- Turns a 115 mm diamond blade at 13,000 rpm in water spray; peak torque 2.2 N m.
- Datum: the blade's middle plane; w runs toward the gear, in mm.
- Blade flanges: bores of 15.1 with two flats 13.1 apart. The stack reaches from w = 5 to -6.6 and is clamped by an M8 left-hand bolt, 12 long.
- Lip seal for an 18 shaft: w = 7 to 10.
- Ball bearing 12 x 32 x 10: w = 11 to 21.
- Gear: bore 12, hub and teeth from w = 21 to 34, with a keyway for a 4 x 4 x 8 key. It must not slide off.
- Ball bearing 6 x 19 x 6: w = 37 to 43.
- Peak gear force: 134 N sideways, and 46 N along the shaft toward the small bearing.
- 2,000 a year.

Torque hardly loads this shaft: 2.2 N m on the 9.5 mm left under the keyway gives 13 MPa. Its steps follow from bearings, seal and flanges, and they fall in size toward the gear end, so seal, bearings and gear go on from there. It is turned from heat-treated 42CrMo4, which keeps keyway and flats sharp under jolts.

The nose is 15 mm across with two flats 13 mm apart. They drive the flanges, so blade drag never turns the bolt. The nose ends at w = -5, 1.6 mm inside the outer flange, and the bolt therefore clamps the flanges and not the shaft.

Behind it, an 18 mm collar runs in the seal and backs the flanges. Its rear shoulder locates the large bearing. A circlip groove at w = 34 holds the gear, and a shoulder at w = 37 passes thrust to the small bearing.

The seal lip rubs at 12 m/s next to wet grit, which would soon wear a groove into heat-treated steel of some 30 HRC. The seal track is therefore induction-hardened to 55 HRC before grinding. The bearing seats and the gear seat between them are ground 0.01 mm under their drawn diameters, and 5 µm of nickel brings them to size and guards against rust. The seal track is ground to its full 18 mm and masked from the nickel, which is softer than the hardened steel and would wear off under the lip; grease at the lip guards the track against rust instead.

CAD program (build123d, mm):

```python
"""Spindle."""

from math import radians, tan
from build123d import *

Z = Vector(0, 0, 1)
BOTH = (-1, 1)
CORE = {3: 2.5, 4: 3.3, 5: 4.2, 6: 5, 8: 6.8, 12: 10.2}
MAIN_BEARING_Z = 11
GEAR_Z = 24
GEAR_W = 10
TAIL_BEARING_Z = 37
NOSE_D = 15
NOSE_FLATS = 13
FLANGE_BACK = 5
KEY_W, KEY_L, KEY_DEPTH = 4, 8, 2.5  # DIN 6885 A
SPINDLE = [(0, -5), (6.98, -5), (7.48, -4.5), (7.48, FLANGE_BACK), (9, FLANGE_BACK), (9, 10), (8.5, MAIN_BEARING_Z), (6.005, MAIN_BEARING_Z), (6.005, 35.8),
           (5.6, 36.2), (4.5, 36.2), (4.5, TAIL_BEARING_Z), (3.003, TAIL_BEARING_Z), (3.003, 42.6), (2.6, 43), (0, 43)]
SPINDLE_THREAD, SPINDLE_DRILL, CLIP_GROOVE = 12.4, 14.4, (11.5, 1.1)  # DIN 471 groove for 12


def place(at, z=Z, x=None):
    return Location(Plane(origin=at, x_dir=x, z_dir=z))


def outline(*corners):
    """A polygon whose corners (x, y, radius) are rounded."""
    area = sum(a[0] * b[1] - a[1] * b[0] for a, b in zip(corners, corners[1:] + corners[:1]))
    with BuildSketch() as sketch:
        Polygon(*[c[:2] for c in (corners if area > 0 else corners[::-1])], align=None)
        for x, y, radius in (c for c in corners if len(c) == 3):
            fillet(sketch.vertices().sort_by_distance((x, y, 0))[0], radius)
    return sketch.sketch


def oblong(x0, x1, y0, y1, radius=None):
    return outline(*[(x, y, radius) if radius else (x, y) for x, y in ((x0, y0), (x1, y0), (x1, y1), (x0, y1))])


def level(z):
    return Plane.XY.offset(z)


def turned(section):
    with BuildPart() as part:
        revolve(Plane.XZ * outline(*section), Axis.Z)
    return part.part


def blind_tap(d, thread, drill):
    """What a drill and a tap take out, from z = 0 down."""
    core = CORE[d] / 2
    return turned([(0, 0), (d / 2, 0), (d / 2, -thread), (core, -thread), (core, -drill), (0, -drill - core * tan(radians(31)))])


tip, thread = SPINDLE[0][1], blind_tap(8, SPINDLE_THREAD, SPINDLE_DRILL)
with BuildPart() as part:
    add(turned(SPINDLE))
    revolve(Plane.XZ * oblong(CLIP_GROOVE[0] / 2, 7, GEAR_Z + GEAR_W, GEAR_Z + GEAR_W + CLIP_GROOVE[1]), Axis.Z, mode=Mode.SUBTRACT)
    for side in BOTH:
        extrude(level(tip) * oblong(side * NOSE_FLATS / 2, side * NOSE_D, -8, 8), FLANGE_BACK - tip, mode=Mode.SUBTRACT)
    with BuildSketch(Plane.YZ.offset(6 - KEY_DEPTH)):
        with Locations((0, GEAR_Z + GEAR_W / 2)):
            SlotOverall(KEY_L, KEY_W, rotation=90)
    extrude(amount=KEY_W, mode=Mode.SUBTRACT)
    add(place((0, 0, tip), -Z) * thread, mode=Mode.SUBTRACT)

result = part.part
```
